- Seals the joint between a robot vacuum's fixed suction throat and its removable dust bin.
- Datum: the centre of the throat's opening, 56 × 10.4 mm with 3 mm corners. The flat seat round it is 63.5 wide and about 16.5 high.
- The bin has an equal opening in a parallel face. With the bin home, the faces are 2.1 mm apart.
- Both faces lean by 10° from upright, and the bin is lowered straight down. It must go in by hand, without dragging the seal along.
- The bin's leaning face ends 10.9 mm below the datum. From there the bin's front wall runs down nearly upright for another 32 mm, and passes the seal on the way in.
- Suction up to 12 kPa; dust, hair, now and then a damp bin.
- The bin comes out every few days.
- 300,000 a year.

Because the faces lean, the gap closes by sin 10° = 0.17 mm for each millimetre the bin goes down. A soft seal can therefore be thick and still not be dragged far.

I take closed-cell foam 3 mm thick, which lets no air through and soaks up no water. It is squeezed by 0.9 mm, nearly a third, which evens out warped mouldings. The bin's leaning face first touches it 0.9 / 0.17 = 5 mm before it is home. Before that, from about 35 mm up, the bin's upright wall brushes the seal's lower edge. With the bin home, this edge lies 3.2 mm above the foot of the leaning face, so it stands at most 0.9 / cos 10° - 3.2 × tan 10° = 0.35 mm in the wall's way. Soft foam yields to that with little drag. Solid rubber squeezed as far would need much more force than the bin's own weight and a light push.

The outline is 63 × 16.4 mm and stays on the seat. It leaves a border of 3.5 mm at the ends and 3 mm along the sides. The opening equals the throat's, so no edge stands in the air stream to collect hair. The shape is flat with one hole, so a steel-rule die cuts it from sheet, and tape holds it on the throat.

The model, in CadQuery:

```python
"""Inlet gasket."""

import cadquery as cq

DIRT_INLET = (56, 10.4)
INLET_GASKET = (63, 16.4, 3)


def panel(width, height, radius):
    return cq.Sketch().rect(width, height).vertices().fillet(radius).reset()


def make_inlet_gasket():
    gasket = cq.Workplane("XY").placeSketch(panel(*INLET_GASKET[:2], 3)).extrude(INLET_GASKET[2])
    opening = cq.Workplane("XY").placeSketch(panel(*DIRT_INLET, 3)).extrude(INLET_GASKET[2])
    return gasket.cut(opening)


result = make_inlet_gasket()
```
